The right-hand roll control of a drone: a surface at the wing's trailing edge that swings 20 degrees each way. In mm, x is out from the aircraft's centre line, y aft from the root's leading edge, z up from the chord plane.

- Wing section NACA 4415: from about y 20 to 286 at x 642, and from 81 to 254 at x 1013.
- Hinge axis: y 218, z 5.5, between ribs whose faces are at x 639.5 and 1015.5. Each face carries a bush flange 0.75 thick.
- At each end a steel pin, 3 in diameter and 21 long, stands out 8.5. A 2.2 screw, 2 behind the axis and 9 inside the surface's end, locks it by a neck, 1.7 in diameter and 2.6 wide. With the screw out, the pin must slide fully home, to free the surface on site.
- A pushrod pulls with up to 91 N, 22 below the hinge. Its ball is 6 wide, with its middle at x 753, and an M3 screw holds it.
- 40 K of warming, which can reach the surface before the wing around it.
- Output: 100 a year.

A tapered hollow body with a horn, two bores and screw seats would be many glued pieces in sheet. Sintered in PA12 it is one, and 100 a year doesn't pay for a mould. It is built standing on end, and a hole in each end lets the powder out.

The walls are 0.9 mm. The nose is round and nearly centred on the hinge, so the gap to the wing changes little as it swings. The horn is 3 mm thick and stands on an inner web. Where it leaves the surface it is about 14 mm deep, so 91 N bends it with only 12 MPa. But the ball pulls 4.5 mm to one side of the horn's middle, and twists it with 410 N mm. Just above the eye, where the horn is 10 mm wide, that makes 16.7 MPa of shear. The pull itself adds 4.6 on one face, and the 21.3 together are as hard on it as 37 MPa of tension. Sintered PA12 bears about 48, so the horn holds.

The surface is 371 mm long. That leaves 1.75 mm to each bush, 3.5 in all, because the nylon grows about 1.7 mm in 40 K.

Sintered holes are too rough for a hinge, so both bores are reamed to 3.1 mm in a jig. They are 23 mm deep and swallow the whole pin. A slot underneath lets a tool push it back by its neck, and out again. With its round ends centred on the neck's two places, the slot would stop the tool with the pin still 0.5 mm out, and on the way back 0.5 mm short, with a shoulder in the lock screw's way. So it runs 1 mm further at each end, from 7.2 to 19.3 mm inside the surface's end.

CAD program (build123d, mm):

```python
"""Starboard aileron. Here x runs to port, so the part lies at negative x: it is drawn as the port one, and mirrored."""

import math
from bisect import bisect
from functools import cache
from itertools import accumulate
from typing import NamedTuple
from build123d import *

SIDES = (1, -1)                   # port, starboard
WING_WALL = 0.9
WING_PLY = {1: 0.8, -1: 0.6}
PLY = 3
PILOT = {2.2: 1.8, 2.9: 2.3}      # for thread-forming screws
ROOT_X, ROOT_CHORD = 147, 312
SEAM_X = 594.8                    # inboard of this the wing's skins are plywood, with a straight taper, and outboard they are ABS
WING = ((570, 15.5, 292), (660, 22, 284.5), (800, 37, 273), (900, 53, 264), (995, 75, 256), (1070, 106, 248), (1127, 140, 241), (1170, 184, 236), (1205, 227, 233))
WING_FOIL, CREST = (0.15, 0.04), 0.4                           # thickness and camber, and the camber's share of the chord: NACA 4415
AILERON_X = (642, 1013)
AILERON_HINGE = (218, 5.5)        # y, z
AILERON_SERVO_X = 745
FLAP_WALL = 0.9
FLAP_GAP = 2.5                                                 # 3.5 of end float: the nylon grows 1.7 in 40 K, and is sintered within 1.1
HINGE_BORE = (3.1, 23)                                         # reamed after sintering
PIN_OUT = FLAP_GAP + PLY + 3                                   # a pin reaches through its rib wherever the surface floats
PIN_NECK_AT = 17.5
PIN_SLIDE = PIN_OUT
SLOT_SPARE = 1                                                 # at each end of a pin's slot, since the tool pushes on the shoulders of the neck, not on its middle
PIN_SCREW_BEHIND, PIN_SCREW_BELOW = 2, 6.5                     # from the hinge
ARM_L = 22
ARM_FACE = 5
PUSHROD_L = 60
HORN_T = 3
UP = (Align.CENTER, Align.CENTER, Align.MIN)
DOWN = (Align.CENTER, Align.CENTER, Align.MAX)


@cache
def faired(rows):
    """The rows as a smooth function of a share, 0 to 1, of the way through them."""
    steps = [math.hypot(b[0] - a[0], 3 * (b[1] - a[1]), 3 * (b[2] - a[2])) for a, b in zip(rows, rows[1:])]
    run = [0, *accumulate(steps)]
    rates = [[(v - u) / h for u, v in zip(a, b)] for a, b, h in zip(rows, rows[1:], steps)]
    slopes = [rates[0], *rates]
    for _ in range(30 * (len(rows) > 2)):       # relaxed until the curvature is the same on both sides of each row
        inner = [[(3 * (p * k + q * h) - k * u - h * v) / (2 * (h + k)) for p, q, u, v in zip(a, b, before, after)]
                 for a, b, h, k, before, after in zip(rates, rates[1:], steps, steps[1:], slopes, slopes[2:])]
        first, last = ([(3 * p - u) / 2 for p, u in zip(rates[k], inner[k])] for k in (0, -1))
        slopes = [first, *inner, last]

    def row(share):
        k = min(max(bisect(run, share * run[-1]) - 1, 0), len(steps) - 1)
        t, h = (share * run[-1] - run[k]) / steps[k], steps[k]
        return [(1 + 2 * t) * (1 - t) ** 2 * a + t * (1 - t) ** 2 * h * p + t * t * (3 - 2 * t) * b + t * t * (t - 1) * h * q
                for a, b, p, q in zip(rows[k], rows[k + 1], slopes[k], slopes[k + 1])]
    return row


@cache
def share_at(rows, station):
    low, high = 0, 1
    for _ in range(40):
        middle = (low + high) / 2
        low, high = (middle, high) if faired(rows)(middle)[0] < station else (low, middle)
    return low


class Section(NamedTuple):
    """An aerofoil: y of its edges, its thickness and camber as shares of the chord, and the wall of its skins."""
    lead: float
    trail: float
    thickness: float
    camber: float
    wall: float


class Panel(NamedTuple):
    """A length of aerofoil: its rows (x, leading edge, trailing edge), its thickness and camber, and the wall of its skins."""
    rows: tuple
    foil: tuple
    wall: float

    def section(self, x):
        return Section(*faired(self.rows)(share_at(self.rows, x))[1:], *self.foil, self.wall)


OUTER_WING = Panel(WING, WING_FOIL, WING_WALL)
INNER_WING = {side: Panel(((ROOT_X, 0, ROOT_CHORD), (SEAM_X, *OUTER_WING.section(SEAM_X)[:2])), WING_FOIL, wall) for side, wall in WING_PLY.items()}
DIP, TRAIL_GAP = 0.3, 0.05        # each side's mould line runs on past the seam at the nose, and ends just clear of it at the trailing edge


def wing_section(x):
    return (INNER_WING[1] if x < SEAM_X else OUTER_WING).section(x)


def foil(section, side, q):
    """A point of an aerofoil's mould line: y, and height from the seam. q is the root of the share of the chord."""
    chord, share = section.trail - section.lead, q * q
    form = 5 * section.thickness * (0.2969 * q - 0.126 * share - 0.3516 * share ** 2 + 0.2843 * share ** 3 - 0.1036 * share ** 4)
    arch = 1 - ((share - CREST) / (CREST if share < CREST else 1 - CREST)) ** 2
    return section.lead + chord * share, chord * (form + side * section.camber * arch) - DIP + (DIP + TRAIL_GAP) * share


def skin_z(section, side, y):
    """z of an aerofoil's upper or lower mould line at y."""
    return side * foil(section, side, math.sqrt((y - section.lead) / (section.trail - section.lead)))[1]


def across(x=0):
    """A plane square to the span: y and z are its own x and y."""
    return Plane.YZ.offset(x)


def nose_circle(section, hinge):
    """The height of the middle of a control surface's round nose, and its radius."""
    top, bottom = (skin_z(section, side, hinge[0]) for side in SIDES)
    return (top + bottom) / 2, (top - bottom) / 2 + section.wall - 0.2


def flap_section(section, hinge, inset=0):
    """A round nose at the hinge, and the aerofoil's own lines behind it; with an inset, the hollow inside them."""
    y, (z, radius), trail = hinge[0], nose_circle(section, hinge), section.trail
    flanks = [Edge.make_three_point_arc((y, z + side * radius), *((at, skin_z(section, side, at) + side * section.wall) for at in ((y + trail) / 2, trail))) for side in SIDES]
    share = 1 - 9 * inset / (trail - y)
    top, bottom = ([flank @ (share * k / 2) - Vector(0, side * 1.05 * inset) for k in range(3)] for flank, side in zip(flanks, SIDES))
    with BuildSketch() as sketch:
        with BuildLine():
            RadiusArc(bottom[0], (y - radius + inset, z), radius - inset)
            RadiusArc((y - radius + inset, z), top[0], radius - inset)
            ThreePointArc(*top)
            Line(top[2], bottom[2])
            ThreePointArc(*bottom[::-1])
        make_face()
    return sketch.face()


def flap(ends, sections, hinge, horn_x):
    """A hollow control surface with a web at its horn, the horn, and for each hinge pin a boss, a screw's seat and a slot to slide it by."""
    (y, z), (start, stop) = hinge, ends
    bore, neck = HINGE_BORE[1], PIN_NECK_AT - PIN_OUT
    seats = [(x + way * neck, y + PIN_SCREW_BEHIND, z - PIN_SCREW_BELOW) for x, way in zip(ends, SIDES)]
    with BuildPart() as part:
        loft([across(x) * flap_section(section, hinge) for x, section in zip(ends, sections)], ruled=True)
        with BuildPart(mode=Mode.SUBTRACT):
            loft([across(x) * flap_section(section, hinge, FLAP_WALL) for x, section in zip((start + 1.5, stop - 1.5), sections)], ruled=True)
            with BuildSketch(across(start), across(stop - bore - 2)):
                with Locations((y - 4, z)):
                    Rectangle(15, 6)
            extrude(amount=bore + 2, mode=Mode.SUBTRACT)
            with Locations(*seats):
                Cylinder(3.5, 30, mode=Mode.SUBTRACT)
            with Locations((horn_x, y, z)):
                Box(HORN_T + 2, 14, 40, mode=Mode.SUBTRACT)
        with BuildSketch(across(horn_x)):
            Polygon((y - 1, z - 3), (y - 4, z - ARM_L), (y + 4, z - ARM_L), (y + 16, z - 3), align=None)
            with Locations((y, z - ARM_L)):
                Circle(4.2)
                Circle(3.1 / 2, mode=Mode.SUBTRACT)
        extrude(amount=HORN_T / 2, both=True)
        with Locations(*seats):
            Cylinder(3.3, PIN_SCREW_BELOW, align=UP)
            Cylinder(2.4, 10, align=DOWN, mode=Mode.SUBTRACT)
            Cylinder(PILOT[2.2] / 2, 9.8, align=UP, mode=Mode.SUBTRACT)
        with BuildSketch(across(start), across(stop - bore)):
            with Locations((y, z)):
                Circle(HINGE_BORE[0] / 2)
        extrude(amount=bore, mode=Mode.SUBTRACT)
        with BuildSketch(Plane.XY.offset(z)):
            with Locations(*((x + way * (neck + PIN_SLIDE / 2), y - 1.4) for x, way in zip(ends, SIDES))):
                SlotCenterToCenter(PIN_SLIDE + 2 * SLOT_SPARE, 1.6)
        extrude(amount=-ARM_L, mode=Mode.SUBTRACT)
        with BuildSketch(across(start), across(stop - 3)):       # the powder leaves here
            with Locations((y + 8, z - 0.3 * z)):
                Circle(2.1)
        extrude(amount=3, mode=Mode.SUBTRACT)
    return part.part


HORN_X = ARM_FACE - HORN_T / 2
WING_SERVO = Vector(AILERON_SERVO_X, AILERON_HINGE[0] - PUSHROD_L, AILERON_HINGE[1])
AILERON_SECTIONS = [wing_section(x) for x in AILERON_X]


@cache
def make_port_aileron():
    return flap(AILERON_X, AILERON_SECTIONS, AILERON_HINGE, WING_SERVO.X + HORN_X)


piece = make_port_aileron()

with BuildPart() as part:
    add(piece)
    mirror(about=Plane.YZ, mode=Mode.REPLACE)

result = part.part
```
